Design the top cover of an outdoor robot's body, which also carries its sensors. All positions are from the body's centre, with the front at -y.

- Rim under it: 520 x 494 mm outside, with a soft seal and 2 mm distance rings. M4 threads at x = ±70, ±190 on y = ±234, and y = ±65, ±195 on x = ±244.
- Stop button, 22.3 mm hole: (165, -5).
- Two sensor pillars, M8 from below: (±78, -191).
- Router, M4 from below: (±35, -169).
- Light brackets, M4 from above: (±222, -206) and (±222, -191).
- Cable entry M32: (8, 68). Gland M12: (-130, -150).

A hand may press 200 N on the sensors' deck at (-165, -200), push the lidar sideways (along x) with 150 N, 168 mm above the cover, or lift the light with 200 N. Rain and dust, IP54. The cover comes off for service. 50 a year.

At 50 a year a flat laser-cut sheet is the cheapest cover, and it needs no folds, because the rim below already has its flanges. I take 5052-H32, 2 mm thick, powder coated, 520 x 494 mm with 2 mm corners to match the body.

Every hole is a possible leak. Those for screws that pass through are cut close, 4.3 mm for M4 and 8.4 mm for M8, so that the lip of a bonded seal is carried all round. The four bracket screws come from above, so their holes are 5.4 mm for blind clinch nuts, which let no water follow the thread. The cable entry gets 32.3 mm and the gland 12.2 mm.

The pillars stand near the front rim, 43 mm from its row of screws, which shortens the span that a hand's load bends. How far the sheet gives there is to be tested.

The part in build123d (millimetres):

```python
"""Lid."""

from build123d import *

BODY_W, BODY_D = 520, 494
WALL_T = 3
PLATE_T = 2
INNER_X = BODY_W / 2 - WALL_T
SCREW_IN = 13  # from the outside of a bend to its screws
SEALED = {4: 4.3, 6: 6.4, 8: 8.4}  # close holes, which carry the lip of a bonded seal all round
CLINCH_HOLE = 5.4
LID_SCREW_X, LID_SCREW_Y = (-190, -70, 70, 190), (-195, -65, 65, 195)
STOP_AT = (165, -5)
STOP_HOLE = 22.3
M12_HOLE = 12.2
BAR_L = 486
BRACKET_SCREWS = [(-21, -206), (-21, -191)]
PILLAR_X = 78
PILLAR_Y = -191
ROUTER_Y = -169
ROUTER_HOLE = 35
ENTRY_AT = (8, 68)
ENTRY_THREAD = 32
LEAD_AT = (-130, -150)  # the gland for the light bar's lead


def holes(points, d):
    """Through holes along z, in the part that is being built."""
    with Locations(*points):
        Cylinder(d / 2, 400, mode=Mode.SUBTRACT)


LID_SCREWS = [(x, s * (BODY_D / 2 - SCREW_IN)) for s in (-1, 1) for x in LID_SCREW_X] + [(s * (INNER_X - SCREW_IN), y) for s in (-1, 1) for y in LID_SCREW_Y]
LID_BRACKETS = [(s * (BAR_L / 2 + x), y) for s in (-1, 1) for x, y in BRACKET_SCREWS]
PILLARS = [(s * PILLAR_X, PILLAR_Y) for s in (-1, 1)]
ROUTER_SCREWS = [(s * ROUTER_HOLE, ROUTER_Y) for s in (-1, 1)]

with BuildPart() as lid:
    with BuildSketch():
        RectangleRounded(BODY_W, BODY_D, 2)
    extrude(amount=PLATE_T)
    holes(LID_SCREWS, SEALED[4])
    holes([STOP_AT], STOP_HOLE)  # IEC 60947-5-1
    holes(ROUTER_SCREWS, SEALED[4])
    holes(LID_BRACKETS, CLINCH_HOLE)
    holes(PILLARS, SEALED[8])
    holes([ENTRY_AT], ENTRY_THREAD + 0.3)
    holes([LEAD_AT], M12_HOLE)

result = lid.part
```
